- Covers the one opening in the film between mains and output windings of a safety transformer.
- From the axis and mid-height: the film's surface lies at radius 93.7 mm outside and 45.8 mm in the hole. The opening is 8 mm round the ring by 6 mm high, centred at 114.7° and 12 mm down.
- Two mains wires come out there and run up into a soft sleeve. The sleeve's flattened foot, 10.4 x 3.8 mm, lies on the wall from 4 to 26 mm up, centred near 112° at its lower end and 108° at the top.
- Output wires may touch the film anywhere outside this part. The surface path to them must be at least 8 mm.
- Some output wires cross over it, so keep it under 0.5 mm thick on the plain ring.
- Fitted by hand, 5,000 a year.

The surface path decides the outline. On the outer wall the barrier reaches from 100.4° to 123.7°, about 38 mm. From the opening to the nearer edge is 10.7 mm, and to the other 19 mm, so hand placing has 2.7 mm to spare on the tight side. The wider side is the one towards which the sleeve leans.

Adhesive polyester tape suits a patch that must stick to film and follow a ring. Five layers make 0.3 mm. The tape goes right round the ring's section, so there is no edge below the opening, and above it only the mouth where the sleeve comes out, about 35 mm away. It narrows to about 21 mm in the hole, where the circumference is shorter.

Over the wires and the sleeve's foot the tape rises into a pocket, which starts about level with the opening's lower edge and ends 1 mm short of the foot's top. This presses the foot to the wall and keeps the bare opening covered.

The model, in CadQuery:

```python
"""Barrier."""

from math import cos, radians, sin
import cadquery as cq

core_od = 179
core_id = 103
core_h = 50
cap_wall = 1.2
cap_room = 2.15  # play, wall and draft at the rim
seam_t = 0.15
seam_ri, seam_ro = core_id / 2 - cap_room - seam_t, core_od / 2 + cap_room + seam_t
build_in, build_out, primary_corner = 3, 1.5, 3
primary_ri, primary_ro, primary_top = seam_ri - build_in, seam_ro + build_out, core_h / 2 + cap_wall + build_in
insulation = 0.4
barrier = 0.3
layer = 3
film = 0.2
lap_step = 0.2
lift = 0.4  # the first and last secondary turn ride over the barrier
over_wires = insulation + layer
mid = primary_top + over_wires + lift + film + lap_step  # from the finished ring's underside to its middle, which is z = 0 here
exit_z = 25
lean = 0.18  # degrees round the ring for each mm down: the mains sleeve lies aslant
barrier_plan = [(42, 93), (105, 101), (105, 124), (42, 120)]  # radius, angle
sleeve_angle = 108.2
foot_z, flat_w, flat_t, flat_l, neck_l = 4, 10.4, 3.8, 22, 10
pocket_l = 20
glue_line = 0.03


def polar(r, angle, z=0):
    return cq.Vector(r * cos(radians(angle)), r * sin(radians(angle)), z)


def on_wall(angle, slant, z, r):
    """The point at height z on a line that runs down the outer wall from the shoulder at angle."""
    return polar(r, angle + slant * (exit_z - z), z)


def along_wall(angle, slant, z, r):
    """A plane at that point, whose z runs up the line and whose y points away from the ring."""
    place, way = on_wall(angle, slant, z, r), on_wall(angle, slant, z + 1, r) - on_wall(angle, slant, z - 1, r)
    return cq.Plane(origin=place, xDir=cq.Vector(place.x, place.y, 0).cross(way), normal=way)


def face_z(r, off=0):
    """Height of the ring's sloping face at radius r, off outside the primary."""
    return primary_top - (build_in - build_out) * (r - primary_ri) / (primary_ro - primary_ri) + off


def section(off):
    """The ring's section, off outside the primary."""
    ri, ro, corner = primary_ri - off, primary_ro + off, primary_corner + off
    points = [(ri, -face_z(ri, off)), (ro, -face_z(ro, off)), (ro, face_z(ro, off)), (ri, face_z(ri, off))]
    return cq.Sketch().polygon(points + points[:1]).vertices().fillet(corner)


def ring(off):
    return cq.Workplane("XZ").placeSketch(section(off)).revolve(360, (0, 0, 0), (0, 1, 0))


def pocket(off, length):
    """The room of the sleeve's flat foot and of the primary's ends, grown by off."""
    return (
        cq.Workplane(foot)
        .workplane(offset=-pocket_l - off)
        .moveTo(0, -flat_t / 3)
        .rect(flat_w + 2 * off, 5 * flat_t / 3 + 2 * off)
        .extrude(pocket_l + off + length)
        .edges(cq.selectors.ParallelDirSelector(foot.zDir))
        .fillet(flat_t / 2 + off)
    )


foot = (
    cq.Workplane(along_wall(sleeve_angle, lean, foot_z + flat_l / 2, primary_ro + insulation + flat_t / 2))
    .workplane(offset=-flat_l / 2)
    .plane
)

plan = (
    cq.Workplane("XY")
    .polyline([polar(*corner) for corner in barrier_plan])
    .close()
    .extrude(mid, both=True)
)

band = (
    ring(insulation + barrier)
    .intersect(plan)
    .union(pocket(barrier, flat_l - 1))
    .cut(pocket(glue_line, flat_l + neck_l))
    .cut(ring(insulation))
)

result = band
```
